A drone's motor sits on a saddle on top of a round carbon arm. Please design the lower half of that clamp. Work from the arm's axis, directly under the rotor.

The arm is 60 mm in diameter and has a 4.1 mm hole in its underside below the rotor, which must fix the motor upright. The saddle's flat underside is 1 mm above the axis. It has M5 threads at ±25 mm along the arm and ±39 mm across. The clamp must close on the arm before its halves meet.

A sheet-metal channel that carries the speed controller fits over this part. Its inner faces are 90 mm apart, with M4 clearance holes at ±14 mm along and 5.5 mm below the axis. A plastic cover leaves room down to 39 mm below the axis.

The rotor pulls up with 570 N and reacts with 37 N·m about its own axis. The total is 1,200 a year, and each gram counts.

Everything across the arm is the same along its length, so this is an extrusion in 6063-T6, sawn to 64 mm and drilled in a jig.

The section is a half ring with a 4 mm wall round the 60 mm tube, and two ears 9 mm thick. The ears stop 1 mm below the axis. With the saddle 1 mm above it, a 2 mm gap remains for the clamp to close on the tube.

Four M5 screws pass up through the ears. The rotor's pull gives each only 143 N, so their preload is there to grip the tube.

The ears' sides are 90 mm apart, to fit inside the controller's channel, and are thick enough for M4 threads 8 mm deep. These lie between the clamp screws along the arm and miss their holes.

An M4 thread at the bottom takes a short screw whose tip enters the arm's hole and sets the motor upright. Its head stays above the cover.

The part in OpenSCAD (millimetres):

```openscad
// Saddle cap.

$fn = 96;

TUBE_D = 60;
CAP_SIDE = 45;
CAP_SCREW = [14, -5.5];  // the controller's bracket is screwed to the cap's sides
CAP_L = 64;
CLAMP_GAP = 1;
CLAMP_SCREW = [25, 39];
CAP_EAR = 9;
CAP_WALL = 4;
THREAD_PITCH = 0.7;  // M4
SIDES = [-1, 1];
EPS = 0.01;


// A tapped hole stands at its major diameter; blind: how much deeper the core hole goes
module bore(d, depth, blind = 0) {
    translate([0, 0, -EPS]) cylinder(d = d, h = depth + EPS);
    if (blind > 0)
        cylinder(d = d - THREAD_PITCH, h = depth + blind);
}


module cap_holes() {
    for (i = SIDES, j = SIDES)
        translate([i * CLAMP_SCREW[0], j * CLAMP_SCREW[1], -CLAMP_GAP - CAP_EAR])
            bore(5.5, CAP_EAR + EPS);
}


// its screw enters the tube and sets the motor upright
module cap_key() {
    translate([0, 0, -TUBE_D / 2 - CAP_WALL])
        bore(4, CAP_WALL + 0.5);
}


module cap_taps() {
    for (i = SIDES, j = SIDES)
        translate([i * CAP_SCREW[0], j * CAP_SIDE, CAP_SCREW[1]])
            rotate([j * 90, 0, 0])
                bore(4, 8, 2.5);
}


module cap_section() {
    difference() {
        union() {
            circle(d = TUBE_D + 2 * CAP_WALL, $fn = 192);
            translate([-CAP_SIDE, -CLAMP_GAP - CAP_EAR])
                offset(r = 0.8) offset(delta = -0.8)
                    square([2 * CAP_SIDE, CAP_EAR]);
        }
        circle(d = TUBE_D, $fn = 192);
        translate([-50, -CLAMP_GAP]) square([100, 50 + CLAMP_GAP]);
    }
}


difference() {
    rotate([90, 0, 90])
        linear_extrude(CAP_L, center = true)
            cap_section();
    cap_holes();
    cap_key();
    cap_taps();
}
```
